On each shoulder pad of a load-sharing harness, a strap runs down the front of the pad. Near the chest it needs a keeper, so that it lies flat when the wearer twists.

The pad:
- is 62 mm wide at this place, with a cloth face;
- has edges bound in tape that reaches 8 mm inward.

The strap:
- is 25 mm wide and 1 mm thick, and crosses the keeper at a right angle;
- carries its pull lengthwise, so the keeper only feels sideways tugs.

The keeper must not press the strap into the pad or stand up where a carton could catch it. It sees sweat and rubbing from cartons. Two per harness, 400 a year.

The job is light, so the keeper is a plain piece of the same kind of webbing: 25 mm wide, 1 mm thick and 50 mm long. It is cut straight, laid across the strap and tacked down at both ends.

Its middle stays flat over the full 25 mm of the strap, one strap thickness above the pad, so it holds the strap without squeezing it. On either side it slopes down at 20 degrees through 4 mm bends, in about 4 mm. That leaves a foot of about 8 mm at each end for the tack.

The low slope eases a carton's edge over the strap from the side, where only the keeper's cut end makes a step, 1 mm high. Up and down the strap there is no slope: a carton that slides that way meets the keeper's long edge, which stands square, 1 mm above the strap. That is no higher than the strap's own edge on the cloth, but a carton will rub there and might catch. So slide a loaded carton up and down the first harness before the rest are sewn.

At 50 mm it stays inside the 62 mm pad, though its ends lap the edge tape by about 2 mm. Its top stands only 2 mm above the cloth. The 25 mm width along the strap keeps the strap from turning under it.

The part in CadQuery (millimetres):

```python
"""Chest cross loop."""

import math
import cadquery as cq

WEB_T = 1
NARROW = 25
CHEST_LOOP = (-52, 4, 50)


def sin(angle):
    return math.sin(math.radians(angle))


def cos(angle):
    return math.cos(math.radians(angle))


def polar(centre, radius, angle):
    return centre[0] + radius * cos(angle), centre[1] + radius * sin(angle)


def cross_loop(length):
    """A keeper that bridges the shoulder webbing and is tacked down at both ends."""
    slope, radius = 20, 4
    slant = (WEB_T - 2 * radius * (1 - cos(slope))) / sin(slope)
    inner, outer = radius - WEB_T / 2, radius + WEB_T / 2

    # centres of the fold down from the bridge and of the fold out onto the tacked end
    crest = (NARROW / 2, 1.5 * WEB_T - radius)
    foot = (NARROW / 2 + 2 * radius * sin(slope) + slant * cos(slope), WEB_T / 2 + radius)

    # the length is measured along the middle layer of the webbing
    tack = length / 2 - NARROW / 2 - 2 * radius * math.radians(slope) - slant
    end = foot[0] + tack

    half = (
        cq.Workplane("XZ")
        .moveTo(0, 2 * WEB_T)
        .lineTo(NARROW / 2, 2 * WEB_T)
        .threePointArc(polar(crest, outer, 90 - slope / 2), polar(crest, outer, 90 - slope))
        .lineTo(*polar(foot, inner, 270 - slope))
        .threePointArc(polar(foot, inner, 270 - slope / 2), polar(foot, inner, 270))
        .lineTo(end, WEB_T)
        .lineTo(end, 0)
        .lineTo(foot[0], 0)
        .threePointArc(polar(foot, outer, 270 - slope / 2), polar(foot, outer, 270 - slope))
        .lineTo(*polar(crest, inner, 90 - slope))
        .threePointArc(polar(crest, inner, 90 - slope / 2), polar(crest, inner, 90))
        .lineTo(0, WEB_T)
        .close()
        .extrude(NARROW / 2, both=True)
    )
    return half.union(half.mirror("YZ"))


result = cross_loop(CHEST_LOOP[2])
```
